- Two a year, for the tray frame of an outdoor field cart.
- Job: hold the end of one rail square against the side of another, from below. Both undersides are level.
- Datum: the middle of the cross rail, with y along the butting rail.
- Cross rail: 30 wide, centred on y = 0, with M6 bolts at x ±22.
- Butting rail: 30 wide, centred on x = 0, starting at y = 15. One M8 bolt at y = 47 also holds a post on top of it.
- The butting rail presses down with up to 75 N over bumps.

Since both undersides are level, a flat plate can bridge the joint without any bend. It's laser-cut from 4 mm 5052-H32, with two 6.6 mm holes for the cross rail and one of 9 mm for the M8 bolt.

The head is 70 mm wide and covers the cross rail's full 30 mm. From there it tapers to 30 mm, the butting rail's own width, and ends 15 mm past the M8 bolt. The taper puts the width where bending is greatest.

Taking 75 N at the M8 bolt, the line through the two M6 holes sees 75 x 47 = 3500 N mm on (70 - 13.2) x 4² / 6 = 151 mm³, or 23 MPa. That's low for this alloy.

The part in OpenSCAD (millimetres):

```openscad
// Tee plate.

$fn = 96;

STRIP = 4;
RAIL = 30;
TEE_BOLT_X = 22;
TEE_STEM = 47;
TEE_W = 70;
CORNER = 5;
CLEAR_6 = 6.6;
CLEAR_8 = 9;

// Under a cross rail, whose middle is y = 0, and the centre rail; the plate begins at y = front.
module tee_shape(front) {
    difference() {
        hull() {
            offset(r = CORNER) offset(delta = -CORNER)
                polygon([
                    [-TEE_W / 2, front],
                    [TEE_W / 2, front],
                    [TEE_W / 2, RAIL / 2],
                    [RAIL / 2, TEE_STEM + RAIL / 2],
                    [-RAIL / 2, TEE_STEM + RAIL / 2],
                    [-TEE_W / 2, RAIL / 2]
                ]);
            // The corners at the front stay sharp.
            translate([-TEE_W / 2, front])
                square([TEE_W, -front]);
        }
        for (x = [-TEE_BOLT_X, TEE_BOLT_X])
            translate([x, 0])
                circle(d = CLEAR_6);
        translate([0, TEE_STEM])
            circle(d = CLEAR_8);
    }
}

thickness = STRIP;

linear_extrude(height = thickness)
    tee_shape(-RAIL / 2);
```
